In a tape drive an 8 mm wide tape is drawn at about 18 mm/s between a 3 mm steel capstan and a soft roller pressed on it with 3 N. Design the roller's soft part. It sits on a brass sleeve 5.0 mm in diameter and 6.6 mm long, centred on the tape, and is fitted last, over a retaining clip 4.0 mm across that lies 0.25 mm beyond the sleeve's upper end. The capstan's and roller's axes are 5.5 mm apart. The capstan's bearing housing, 5.6 mm across, ends 4.38 mm below the tape's middle. It must not slip on the sleeve or mark the tape; we use 20,000 a year.

The axes are 5.5 mm apart and the capstan's radius is 1.5, so the tyre is moulded 8 mm in diameter; stretched over the sleeve it grows by about 0.2 mm, and the roller stops 0.1 mm sooner. It is chloroprene rubber, which grips the tape and gives enough to spread 3 N along a line contact.

It is moulded 8.5 mm long, and the stretch over the sleeve takes about 0.1 mm off that. A tyre of 8.1 mm, just more than the tape's width, would end level with the tape's edges once stretched. When the sleeve rose through its 0.25 mm of play, the lower edge would come about 0.25 mm onto the tape and could press a line into it. With that play the edge of the 8.5 mm tyre still comes 0.05 mm onto the tape, so on the 6.6 mm sleeve it misses the need not to mark the tape. Before the tyre is used, the sleeve must be lengthened by 0.15 mm at its upper end, to 6.75 mm, which leaves 0.1 mm of play; the sleeve's designer is asked to do so. Stretched to about 8.4 mm and centred on the tape, the tyre then reaches 0.1 mm past the tape's lower edge even when raised, and at rest clears the capstan's housing by 0.18 mm. It overhangs the lengthened sleeve by about 0.9 mm at the lower end and 0.75 mm at the upper.

The bore is 4.7 mm on a 5.0 mm sleeve. The rubber stretches by 6 percent and holds itself without glue, yet the bore still passes over the 4.0 mm clip. The wall of 1.65 mm is the same all round and along its length, so the roller presses evenly along the sleeve, and more lightly at the overhanging ends.

A plain ring like this is pressed in a simple mould from a weighed charge of rubber.

The model, in CadQuery:

```python
"""Pinch tyre, along z from its lower end; the tape's middle lies at half its length."""

import cadquery as cq

TAPE_W = 8
PINCH_D = 8

outside = PINCH_D
inside = 4.7
length = TAPE_W + 0.5  # the stretch over the sleeve takes about 0.1 off

result = cq.Workplane("XY").circle(outside / 2).circle(inside / 2).extrude(length)
```
